Between two covers at the back of a servo motor we need a closed, round distance piece that makes room for a circuit board.

The covers' shoulders stand 34.5 mm apart. Each cover has a 115.9 mm spigot with a 1.5 mm O-ring: 5.5 mm long at the front, 10 mm at the rear. The front shoulder is 124 mm across where it is flat, the rear one 119 mm. Screw heads inside reach out to a 112 mm circle.

Four M5 screws, running inside from cover to cover, squeeze the piece with about 5 kN each. Coolant splashes the outside, and the joints must reach IP65. 2,500 a year.

Both O-rings must seal on the inside, so the simplest answer is one straight bore of 116 from end to end. It centres both covers and clears the screw heads by 2 mm.

I turn it from 6061-T6 tube and paint the outside. A plain ring gains nothing from a casting mould. At 123 outside the wall is 3.5 mm. Edges are broken by 0.5, which also leads the O-rings in.

The narrowest contact is at the rear, between 117 and 119 mm: 371 mm². The screws' 20 kN put 54 MPa on it, well below the alloy's yield. The two end faces must be parallel, since they align everything behind them.

The model, in OpenSCAD:

```openscad
// Spacer.

$fn = 192;

LEAD_IN = 0.5;
COVER_SPIGOT_D = 116;
SPACER_D = 123;
SPACER_L = 34.5;

// A plain ring, with its edges broken.
module ring(bore, outside, start, end, edge) {
    ri = bore / 2;
    ro = outside / 2;
    rotate_extrude()
        polygon([
            [ri, start + edge], [ri + edge, start],
            [ro - edge, start], [ro, start + edge],
            [ro, end - edge], [ro - edge, end],
            [ri + edge, end], [ri, end - edge]
        ]);
}

ring(COVER_SPIGOT_D, SPACER_D, 0, SPACER_L, LEAD_IN);
```
